This is the floor of a toy's battery cube, standing on 4.8 x 1.7 studs at 8 mm pitch, four by four. Measure from the centre of its underside, z up.

- Case: 31.8 square, walls 1.2, corners 4, standing at z = 3.2. Two notches in its -x wall open downward, flanks leaning 3 degrees a side. One is 7 wide at z = 15.95, centred on y = -4.6, to be closed up to z = 13.45. The other is 8.4 wide at z = 15.7, centred on y = 6.1, closed up to z = 11.4.
- Circuit board: 28.8 square, 1 thick, underside at z = 11.5, with 1.9 holes at x, y = ±12.2. Case posts bear on its top there and can be drilled up to z = 18.
- Cell: 20 x 22 x 7, but only 17 wide over the last 3.5 at its lead end, leads toward +y, no part of it below y = -9, where the board's aerial is.

Only a tool may open the cube. 20,000 a year.

A child must need a tool, so four tapping screws, 1.7 x 14, go up through base and board into the case's posts. Their heads bear at z = 3.4 and reach down to 2.0, which clears the 1.7 studs standing right under them. The tips end at 17.4, inside the posts.

The piece is injection moulded in ABS: tough, and it grips studs well. Four posts 3.7 across, on wider feet, carry the board at 11.5.

The cell lies between them on 0.3 of foam tape, with its top at 10.5, so 1 mm is left under the board. A low fence stands 0.2 from its -y end, and the locating lip is cut away at +y to free its lead end. The fence guards the aerial: its face leans back a little, and a cell that rests against it ends at y = -8.95, 0.05 inside the limit. A fence 0.6 from the cell would let it slip to -9.35, 0.35 past the limit.

Two tongues rise from the -x edge to 13.45 and 11.4 and close the notches. They lean 3 degrees a side, as the notches do, with 0.1 play on each flank.

The model, in CadQuery:

```python
"""Battery base."""

import math
import cadquery as cq

PITCH = 8
GAP = 0.1  # each side of a brick stands back from the grid
PLATE_H = 3.2
BRICK_H = 9.6
STUD_D = 4.8
GRIP = 0.02  # interference of studs and axles, which go on and off by hand; the moulds are tuned to it
SEAT_H = 2  # straight depth of a stud seat
TUBE_D = PITCH * math.sqrt(2) - STUD_D + GRIP  # underside tube, between four studs
TUBE_BORE = 4.5  # leaves a wall that fills
DRAFT = 0.6
SHUT_OFF = 3  # lean of a notch's edges, where a mould's halves shut on each other
EDGE = 0.15
LEAD_IN = 0.3
CUBE_H = 2 * BRICK_H
CUBE_WALL = 1.2
CUBE_ROOF = 1.6
CUBE_ROOM_Z = CUBE_H - CUBE_ROOF
BATTERY_CORNER = 4
RIB = 1.2
PLAY = 0.1  # on each side of what a case traps
LIP_H = 0.8
SOCKET_L = 5
CELL_SIZE = (20, 22, 7)  # 702020 pouch with its protection board
CELL_Y = 2.3  # clear of the antenna at the board's other end
CELL_GAP = 0.2  # from the cell's -y end to the fence, which keeps it off the antenna
BOARD_T = 1
BOARD_Z = CUBE_ROOM_Z - PLAY - SOCKET_L - BOARD_T
POST_AT, POST_D, POST_FOOT_D, POST_FOOT_Z = 12.2, 3.7, 4.7, 5
SCREW_Z = 3.4  # the heads lie above the studs that the cube stands on
SCREW_HOLE_D = 1.9
SCREW_WELL_D = 3.6
SWITCH_AT = (-11.9, -4.6)
SWITCH_H = 4.4
LEVER_W = 2
LEVER_T = 1.5
LEVER_STEP = 2
USB_Y, USB_W, USB_H = 6.1, 8.4, 3.2  # opening for a micro-USB B plug


def span(studs):
    return studs * PITCH - 2 * GAP


def seat(studs):
    return (studs - 1) * PITCH + STUD_D - GRIP


def grid(nx, ny):
    return [((i - (nx - 1) / 2) * PITCH, (j - (ny - 1) / 2) * PITCH) for i in range(nx) for j in range(ny)]


def corners(x, y):
    return [(i * x, j * y) for i in (-1, 1) for j in (-1, 1)]


def inside(studs, z):
    """Half the room in a cube's case at height z."""
    return span(studs) / 2 - CUBE_WALL - (z - PLATE_H) * math.tan(math.radians(DRAFT))


def at_foot(width, z):
    """The width at a case's rim of a notch or tongue that is so wide at height z."""
    return width + 2 * (z - PLATE_H) * math.tan(math.radians(SHUT_OFF))


def block(length, width, z0, z1, at=(0, 0), corner=0, taper=0):
    """A rectangle extruded from z0 to z1; it narrows by taper on the way."""
    outline = cq.Sketch().rect(length, width)
    if corner:
        outline = outline.vertices().fillet(corner)
    return cq.Workplane("XY", origin=(at[0], at[1], z0)).placeSketch(outline).extrude(z1 - z0, taper=taper)


def posts(d, z0, z1, at, taper=0):
    """Round posts or holes, d across at z0; they narrow by taper toward z1."""
    height = abs(z1 - z0)
    far = d - 2 * height * math.tan(math.radians(taper))
    low, high = (d, far) if z1 > z0 else (far, d)
    post = cq.Solid.makeCone(low / 2, high / 2, height) if taper else cq.Solid.makeCylinder(d / 2, height)
    return (
        cq.Workplane("XY", origin=(0, 0, min(z0, z1)))
        .pushPoints(at)
        .eachpoint(lambda loc: post.moved(loc), useLocalCoordinates=True)
    )


def skirt(nx, ny, height, corner, room, depth=SEAT_H):
    """The outside of a plate or brick, and the seat under it, whose corners have the radius room."""
    return (
        block(span(nx), span(ny), 0, height, corner=corner, taper=DRAFT)
        .faces(">Z").edges().fillet(EDGE)
        .cut(block(seat(nx), seat(ny), 0, depth, corner=room))
        .cut(block(seat(nx) + LEAD_IN, seat(ny) + LEAD_IN, 0, LEAD_IN, corner=room + LEAD_IN / 2, taper=30))
    )


def shell(nx, ny, corner):
    """The hollow body of a plate, with the tubes that grip the studs under it."""
    at = grid(nx - 1, ny - 1)
    return (
        skirt(nx, ny, PLATE_H, corner, STUD_D / 2 - GAP)
        .union(posts(TUBE_D, LEAD_IN, SEAT_H, at))
        .union(posts(TUBE_D, LEAD_IN, 0, at, 30))
        .cut(posts(TUBE_BORE, 0, SEAT_H, at, DRAFT))
    )


def lip(nx, ny, corner):
    """The lip on a cube's base that locates the case."""
    long, wide = inside(nx, PLATE_H) - PLAY, inside(ny, PLATE_H) - PLAY
    return block(2 * long, 2 * wide, PLATE_H, PLATE_H + LIP_H, corner=corner - CUBE_WALL, taper=10).cut(
        block(2 * (long - RIB), 2 * (wide - RIB), PLATE_H, PLATE_H + LIP_H, corner=corner - CUBE_WALL - RIB)
    )


def tongue(x, y, width, top):
    """A wall on a cube's base that closes a notch in the case's end; it is width wide at its foot, and its flanks lean as the notch's do."""
    return block(CUBE_WALL + GAP, width + GAP, PLATE_H, top, (x, y), taper=DRAFT).intersect(
        block(PITCH, width, PLATE_H, top, (x, y), taper=SHUT_OFF)
    )


POSTS = corners(POST_AT, POST_AT)
BOARD_TOP = BOARD_Z + BOARD_T
LEVER_Z = BOARD_TOP + SWITCH_H / 2
PORTS = [
    (SWITCH_AT[1], LEVER_W + 2 * LEVER_STEP + 1, LEVER_Z - LEVER_T / 2 - 0.5, LEVER_Z + LEVER_T / 2 + 0.5),
    (USB_Y, USB_W, BOARD_Z - GAP, BOARD_TOP + USB_H),
]  # y, width, sill, lintel

width, length, _ = CELL_SIZE
head = block(width - 2, 2 * RIB, PLATE_H, PLATE_H + LIP_H, (0, inside(4, PLATE_H) - RIB / 2))
fence = block(
    width - 2, RIB, PLATE_H, PLATE_H + LIP_H, (0, CELL_Y - length / 2 - CELL_GAP - RIB / 2), corner=RIB / 2 - GAP, taper=10
)

part = (
    shell(4, 4, BATTERY_CORNER)
    .union(lip(4, 4, BATTERY_CORNER).cut(head))  # the lip leaves the cell's head free
    .union(fence)
    .union(posts(POST_D, BOARD_Z, PLATE_H, POSTS, -DRAFT))
    .union(posts(POST_FOOT_D, PLATE_H, POST_FOOT_Z, POSTS, 10))
    .cut(posts(SCREW_WELL_D, SEAT_H, SCREW_Z, POSTS))
    .cut(posts(SCREW_HOLE_D, BOARD_Z, SCREW_Z, POSTS, -DRAFT))
)
for y, wide, sill, lintel in PORTS:
    part = part.union(tongue(-span(4) / 2 + CUBE_WALL / 2 + 2 * GAP, y, at_foot(wide - 2 * PLAY, lintel), sill))

result = part
```
